Hydrogen enters a flow controller through this fitting, which couples to the customer's pipe at one end and is welded to a flange stub at the other. All lengths run from the crest of the sealing bead.

- Coupling end: 1/4 inch male face seal with 9/16-18 thread. Bead on 7.85 mm diameter, 0.4 mm proud; nose 12.2 mm in diameter, ending at 4.8 mm; bore 4.6 mm.
- The coupling nut needs the first 15.7 mm. Behind that, a fitter must be able to hold the fitting with a spanner.
- Weld end at 29.5 mm, meeting a stub 6.35 mm outside and 4.6 mm bore. The weld head needs plain neck beside the joint.
- Loads: 10 bar, and 60 N sideways at the bead.
- Inner surfaces must be clean, weldable metal.
- 4,000 a year.

The shape is round except for the spanner grip, so I turn it from 316L hexagon bar, which welds cleanly to the stub and can be electropolished.

The hexagon is 16 mm across flats and 6.5 mm long, starting where the coupling nut's room ends. That leaves 7.3 mm of neck for the weld head. The neck repeats the stub's 6.35 mm outside and 4.6 mm bore, so both sides of the weld have the same 0.875 mm wall and heat evenly.

At the weld, 60 N sideways gives 60 × 29.5 / 18.2 = 97 MPa, under the roughly 170 MPa yield of annealed 316L. A 0.6 mm fillet eases the step from neck to hexagon. A relief 2.65 mm long behind the thread gives the threading tool somewhere to run out.

The model, in build123d:

```python
"""Inlet fitting."""

from math import sqrt
from build123d import *

FACE_TO_FACE = 124  # the standard length
BODY_L = 64
OUTLET_L = 22.5
OUTLET_Y = BODY_L / 2 + OUTLET_L
INLET_Y = OUTLET_Y - FACE_TO_FACE
PORT_D = 14.29
PORT_BORE = 4.6
BEAD_D, BEAD_H, BEAD_R = 7.85, 0.4, 1.2
MOUTH_D, MOUTH_DEPTH = 6.7, 1.2
NOSE_D, NOSE_L, NOSE_R = 12.2, 4.8, 0.5
PORT_LEAD, PORT_RELIEF = (PORT_D - NOSE_D) / 2, 2.65
BEAD_FOOT_D = BEAD_D + 2 * sqrt(BEAD_R ** 2 - (BEAD_R - BEAD_H) ** 2)
MOUTH_Z = sqrt(BEAD_R ** 2 - ((BEAD_D - MOUTH_D) / 2) ** 2) - BEAD_R
HEX_FROM, HEX_L, HEX_AF, HEX_CORNERS = 15.7, 6.5, 16, 18
NECK_D, NECK_R, STUB_L = 6.35, 0.6, 8  # weld end 6.35
FITTING_L = -INLET_Y - BODY_L / 2 - STUB_L
HEX_CHAMFER = 1.1
UP = (Align.CENTER, Align.CENTER, Align.MIN)


def rod(d, start, end, mode=Mode.ADD):
    with Locations((0, 0, start)):
        Cylinder(d / 2, end - start, align=UP, mode=mode)


def bore(d, start, end):
    rod(d, start, end, Mode.SUBTRACT)


def rims(builder, *places):
    """The round edges at each (diameter, height)."""
    return [edge for edge in builder.edges().filter_by(GeomType.CIRCLE) for d, z in places
            if abs(edge.radius - d / 2) < 0.001 and abs(edge.arc_center.Z - z) < 0.001]


def hexagon(af, corners, start, end, edge=HEX_CHAMFER):
    """A hexagon with turned and chamfered corners."""
    with BuildPart() as nut:
        rod(corners, start, end)
        chamfer(nut.edges().filter_by(GeomType.CIRCLE), edge)
        with BuildSketch(Plane.XY.offset(start)):
            RegularPolygon(af / 2, 6, major_radius=False)
        extrude(amount=end - start, mode=Mode.INTERSECT)
    return nut.part


def face_seal_male(length):
    """Face seal 1/4 male: the bead's crest on z = 0, the hexagon's back at -length."""
    nose, thread_end = NOSE_D / 2, PORT_RELIEF - HEX_FROM
    bead_in, bead_out = (MOUTH_D / 2, MOUTH_Z), (BEAD_FOOT_D / 2, -BEAD_H)
    with BuildPart() as end:
        with BuildSketch(Plane.XZ) as section:
            with BuildLine():
                ThreePointArc(bead_in, (BEAD_D / 2, 0), bead_out)
                Polyline(bead_out, (nose, -BEAD_H), (nose, -NOSE_L), (PORT_D / 2, -NOSE_L - PORT_LEAD),
                         (PORT_D / 2, thread_end), (nose, thread_end), (nose, -HEX_FROM),
                         (PORT_BORE / 2, -HEX_FROM), (PORT_BORE / 2, -MOUTH_DEPTH), bead_in)
            make_face()
            fillet(section.vertices().sort_by_distance((nose, -BEAD_H))[0], NOSE_R)
        revolve(axis=Axis.Z)
        add(hexagon(HEX_AF, HEX_CORNERS, -length, -HEX_FROM))
        bore(PORT_BORE, -length, 0)
    return end.part


with BuildPart() as fitting:
    add(face_seal_male(HEX_FROM + HEX_L))
    rod(NECK_D, -FITTING_L, -HEX_FROM - HEX_L)
    fillet(rims(fitting, (NECK_D, -HEX_FROM - HEX_L)), NECK_R)
    bore(PORT_BORE, -FITTING_L, 0)

result = fitting.part
```
